Needed: 400 a year of the housing that holds and tensions the front idler of a 3D printer's bed belt. Datum: middle of the 40 × 40 end face of the bed's beam; x right, z up, distances forward from that face.

- The beam offers two M5 threads, 17 deep, at x = ±10, z = −10.
- The idler sits in a metal fork 19.6 wide and 12 high, centred on x = 0, z = 16.5. Its axle is 8 forward, its front end 20 forward. The flanges are 15 in diameter, in a 10.2 gap.
- The fork must slide 3 further forward. An M4 stud draws it, turned by a 29 mm knob that seats 28 forward.
- The belt pulls the fork back with 50 N all the time, and with 124 N at stall, when both its strands carry the motor's 62 N.
- A cable chain passes at x = −27.5, a drawer at x = 26, and the bed's carriage at z = 30.5.
- The base plate's front edge, z = −20 to −25, should be covered.

The belt pulls toward the beam, so the housing can work in compression: the knob presses on its front, and its back presses on the beam. The pull at z = 16.5 falls inside the beam's face, which ends at z = 20, so it doesn't tip the housing. Printed PETG is enough for that.

The fork slides in a pocket open to the rear, 0.3 mm clear all round and 23 mm deep, which gives the 3 mm of take-up. A 5 mm wall remains before the knob's seat. The 29 mm knob is wider than the 20.2 mm pocket, so its load goes into the sides. The knob sits in a 32 mm recess.

Two M5 screws go in from the front, with heads sunk to 10 mm from the beam; M5 × 20 leaves 10 mm in the thread. The body is 49 mm at its widest, so chain and drawer pass, and it tops out at z = 26. A lip reaches down over the plate's edge. It prints on its rear face.

The part in CadQuery (millimetres):

```python
"""Y tensioner."""

import cadquery as cq

CLEAR = {2: 2.1, 2.2: 2.4, 2.5: 2.9, 3: 3.4, 4: 4.5, 5: 5.5}  # clearance holes; 2.5 and larger are ISO 273, medium
IDLER_W = 10
PLATE_T = 5
BEAM_W = 40
SLOT = 10
BEAM_CORES = [(-SLOT, -SLOT), (SLOT, -SLOT)]
Y_BELT_Z = 16.5
Y_IDLER = -8
FORK_WEB, FORK_END, FORK_W, FORK_H, FORK_GAP = 8, 12, 19.6, 12, IDLER_W + 0.2
Y_KNOB_SEAT = -28
Y_KNOB_D = 29
Y_TAKE_UP = 3


def block(x, y, z):
    """A box between limits."""
    return cq.Workplane("XY", origin=(x[0], y[0], z[0])).box(
        x[1] - x[0], y[1] - y[0], z[1] - z[0], centered=False
    )


def rounds(span, spots, d):
    """Round bosses or holes over a span of the Y axis, from back to front."""
    return (
        cq.Workplane("XZ", origin=(0, span[0], 0))
        .pushPoints(spots)
        .circle(d / 2)
        .extrude(span[0] - span[1])
    )


def both(half):
    """An outline from its right half."""
    return [*half, *((-u, v) for u, v in reversed(half) if u)]


def lofted(rows):
    """A ruled loft through rows (place on the Y axis, corners)."""
    wires = []
    for at, corners in rows:
        outline = cq.Wire.makePolygon([cq.Vector(x, at, z) for x, z in corners], close=True)
        wires.append(cq.Face.makeFromWires(outline).clean().outerWire())
    return cq.Workplane(obj=cq.Solid.makeLoft(wires, True))


def make_y_tensioner():
    """About the middle of the beam's front end."""
    top, low, seat = 26, -21, Y_KNOB_SEAT
    rear = both([(20.5, low), (20.5, -4), (20.5, 10), (20.5, 16), (20.5, top)])
    waist = both([(20, low), (22, -4), (24, 10), (24, 16), (19.5, top)])
    nose = both([(17, low), (19, -4), (22, 10), (22, 16), (17, top)])
    body = lofted([(0, rear), (-10, waist), (-23, waist), (-32, nose)])

    profile = (
        cq.Workplane("YZ", origin=(-26, 0, 0))
        .polyline([(0, low), (-17, low), (-24, -14), (-32, 8), (-32, 19), (-24, top), (0, top)])
        .close()
        .extrude(52)
    )
    plate_z = -PLATE_T - BEAM_W / 2
    plate = (
        cq.Workplane("XY", origin=(0, 0, plate_z))
        .polyline([(-24.5, 0), (-24.5, -19), (-20, -23.5), (20, -23.5), (24.5, -19), (24.5, 0)])
        .close()
        .extrude(low - plate_z)
        .edges("|Z")
        .fillet(2)
    )

    return (
        body.intersect(profile)
        .union(plate)
        .cut(rounds((seat, -40), [(0, Y_BELT_Z)], Y_KNOB_D + 3))
        .cut(rounds((0, seat), [(0, Y_BELT_Z)], CLEAR[4]))
        .cut(
            block(
                (-FORK_W / 2 - 0.3, FORK_W / 2 + 0.3),
                (Y_IDLER - FORK_END - Y_TAKE_UP, 0),
                (Y_BELT_Z - FORK_H / 2 - 0.3, Y_BELT_Z + FORK_H / 2 + 0.3),
            )
        )
        .cut(
            block(
                (-FORK_GAP / 2 - 0.5, FORK_GAP / 2 + 0.5),
                (Y_IDLER - FORK_WEB - Y_TAKE_UP, 0),
                (Y_BELT_Z - 8, Y_BELT_Z + 8),
            )
        )
        .cut(rounds((0, -30), BEAM_CORES, CLEAR[5]))
        .cut(rounds((-10, -34), BEAM_CORES, 9.5))
    )


result = make_y_tensioner()
```
